- Carries one quadcopter motor on top of a cage formed by two upright arms.
- Datum: motor axis; x points outward from the aircraft.
- Motor above: four M3 threads at (±8, 0) and (0, ±8). Its shaft is kept by a screw with a 6 mm washer, which must come out downward through this piece.
- Arms below: 3 mm thick, running inward at 19° either side of the -x axis. Each has a tab 2.8 mm high, from 13 to 18 mm from the motor axis.
- Cage screws: M3 from below at (7.5, ±10) and (-15.3, 0), into press nuts that need 4.2 mm holes. At the first two, standoffs enter from below with pilots 4.1 mm across and 1.5 mm high.
- Load: 17 N upward and 0.22 N m about the axis, plus crashes.
- Yearly need: 6,000.

The plate joins the motor's four screws to three cage screws and two arm tabs, all in one plane, so a flat routed piece does it. It is 3 mm phenolic laminate, thick enough to hide the 2.8 mm tabs.

The tab slots are 5.3 x 3.3 mm, 0.3 mm over the tabs each way. A round cutter can't leave square corners, so each corner is relieved with a 1.6 mm hole. The standoff pilots have only 0.1 mm of play, but the standoffs end on a foot plate that isn't keyed to the arms, so they only line up the two plates. The inner cage screw clamps this plate to a wedge screwed between the arms, and friction there takes motor torque first; the tabs place the plate on the arms and stop it if a knock makes it slip.

The motor screws come from below and are countersunk, which keeps the underside flat. A 6.5 mm hole in the middle passes the shaft screw with its washer, so a rotor can be changed with the motor in place.

The outline follows the holes: two lobes of 4.6 mm radius leave about 2.4 mm of laminate round the holes of the outer press nuts, and a narrower heel reaches the inner one.

The model, in CadQuery:

```python
"""Motor plate."""

from math import sin, tan
import cadquery as cq

PLATE_T = 3
M3_CLEAR = 3.2
M3_SINK = 6.8
ARM_SPLAY = 19
ARM_TAB = (13, 18)
TAB_PLAY = 0.3
RELIEF_D = 1.6
STANDOFF_AT = (7.5, 10)
WEDGE_SCREW_AT = -15.3
CAGE_LOBE, CAGE_WAIST, CAGE_HEEL = (12.1, 15.9, 4.6), (-7, 10.7, 40), (-22.4, 7.2, 2)
MOTOR_PCD, MOTOR_CLEAR_D = 16, 6.5  # the 16 x 16 M3 cross pattern of 22 mm motors
CLINCH_HOLE = 4.2


def outline(corners):
    """A closed flat outline through corners (x, y, fillet radius)."""
    points = [cq.Vector(x, y) for x, y, _ in corners]
    sketch = cq.Workplane("XY")
    for k, (_, _, radius) in enumerate(corners):
        here = points[k]
        back = (points[k - 1] - here).normalized()
        on = (points[(k + 1) % len(points)] - here).normalized()
        half = back.getAngle(on) / 2
        reach = radius / tan(half)
        start, end = here + back * reach, here + on * reach
        middle = here + (back + on).normalized() * (radius / sin(half) - radius)
        sketch = sketch.lineTo(start.x, start.y) if k else sketch.moveTo(start.x, start.y)
        sketch = sketch.threePointArc((middle.x, middle.y), (end.x, end.y))
    return sketch.close()


def both_y(half):
    return [*half, *((x, -y, radius) for x, y, radius in reversed(half) if y)]


CAGE_SCREWS = [STANDOFF_AT, (STANDOFF_AT[0], -STANDOFF_AT[1]), (WEDGE_SCREW_AT, 0)]
MOTOR_SCREWS = [(MOTOR_PCD / 2, 0), (0, MOTOR_PCD / 2), (-MOTOR_PCD / 2, 0), (0, -MOTOR_PCD / 2)]


def tab_slot(tab, end_play):
    """The cutter for that tab of an arm lying along -X, with its drilled corners."""
    length, width, inward = tab[1] - tab[0] + end_play, PLATE_T + TAB_PLAY, 0.55
    corners = (
        cq.Workplane("XY")
        .rect(length - 2 * inward, width - 2 * inward, forConstruction=True)
        .vertices()
        .circle(RELIEF_D / 2)
        .extrude(PLATE_T)
    )
    slot = cq.Workplane("XY").rect(length, width).extrude(PLATE_T).union(corners)
    return slot.translate((-sum(tab) / 2, 0, 0))


plate = (
    outline(both_y([CAGE_LOBE, CAGE_WAIST, CAGE_HEEL, (CAGE_HEEL[0] + 1.3, 0, 12)]))
    .extrude(PLATE_T)
    .faces(">Z")
    .workplane(origin=(0, 0, 0))
    .hole(MOTOR_CLEAR_D)
    .faces(">Z")
    .workplane(origin=(0, 0, 0))
    .pushPoints(CAGE_SCREWS)
    .hole(CLINCH_HOLE)
    .faces("<Z")
    .workplane(origin=(0, 0, 0))
    .pushPoints(MOTOR_SCREWS)
    .cskHole(M3_CLEAR, M3_SINK, 90)
)

slot = tab_slot(ARM_TAB, TAB_PLAY)
for side in (1, -1):
    plate = plate.cut(slot.rotate((0, 0, 0), (0, 0, 1), -side * ARM_SPLAY))

result = plate
```
